Inside the fuse tube of a 27 kV, 100 A cutout, a conductor must hang from the cap and hold the head of the fuse link low down, near the tube's open mouth where the arc gas leaves. Taking heights from that mouth, the cap's inner face is at 323 mm and has a blind bore 8 mm wide and 7.5 mm deep going up from it, and the link's head must seat at 148 mm by its 1/4-28 thread, 7 mm long, in a tube with a 12.5 mm bore. The link pulls down with up to 44 N and is unscrewed and replaced after each fault; the yearly need is 20,000.

The two heights set the length: 323 - 148 = 175 mm. Copper carries the current with little heat, and a 10 mm bar needs no turning along its length, only at the ends. It leaves 1.25 mm all round in the tube.

Above the end chamfer, the thinnest copper is the ring round the link's thread, π/4 x (10² - 6.35²) = 47 mm², or 2.1 A/mm² at 100 A. 

The top end is a spigot of 8.05 mm, knurled and pressed into the 8 mm bore, so that it does not turn when a link is changed. It is 7 mm long, half a millimetre less than the bore, so the 10 mm shoulder seats on the cap and sets the height.

At the bottom, 9 mm of thread lets the link's 7 mm stud screw fully home.  A 0.5 mm chamfer keeps the lower edge from catching as the rod enters the tube.

The part in build123d (millimetres):

```python
"""Shortening rod, upright. z = 0 is the shoulder that seats on the cap's inner face, 323 mm above the tube's mouth."""

from build123d import *

ROD_D, ROD_L, SPIGOT_D, SPIGOT_L, SPIGOT_GRIP = 10, 175, 8, 7, 0.05
LINK_THREAD = 6.35
LINK_DRILL = 5.5
LINK_TAP_L = 9
LINK_DRILL_L = 12
DOWN = (Align.CENTER, Align.CENTER, Align.MAX)
CUT = Mode.SUBTRACT


def rounded_line(corners, close=False):
    radii = [c[2] if len(c) > 2 else 0 for c in map(tuple, corners)]
    with BuildLine(mode=Mode.PRIVATE) as line:
        FilletPolyline([tuple(c)[:2] for c in corners], radius=radii if close else radii[1:-1], close=close)
    return line.wire()


def outline(corners):
    face = Face(rounded_line(corners, close=True))
    return face if face.normal_at().Z > 0 else -face


def turned(corners):
    return Solid.revolve(Plane.XZ * outline(corners), 360, Axis.Z)


def drilled(d, depth):
    """A hole from z = 0 downward, with the drill's point."""
    return turned([(0, 0), (d / 2, 0), (d / 2, -depth), (0, -depth - 0.3 * d)])


r, tip = ROD_D / 2, (SPIGOT_D + SPIGOT_GRIP) / 2
with BuildPart() as rod:
    add(turned([(0, -ROD_L), (r - 0.5, -ROD_L), (r, 0.5 - ROD_L), (r, 0), (tip, 0), (tip, SPIGOT_L - 1), (tip - 0.4, SPIGOT_L), (0, SPIGOT_L)]))
    with Locations(Pos(0, 0, -ROD_L) * Rot(180, 0, 0)):
        add(drilled(LINK_DRILL, LINK_DRILL_L), mode=CUT)
        Cylinder(LINK_THREAD / 2, LINK_TAP_L, align=DOWN, mode=CUT)

result = rod.part
```
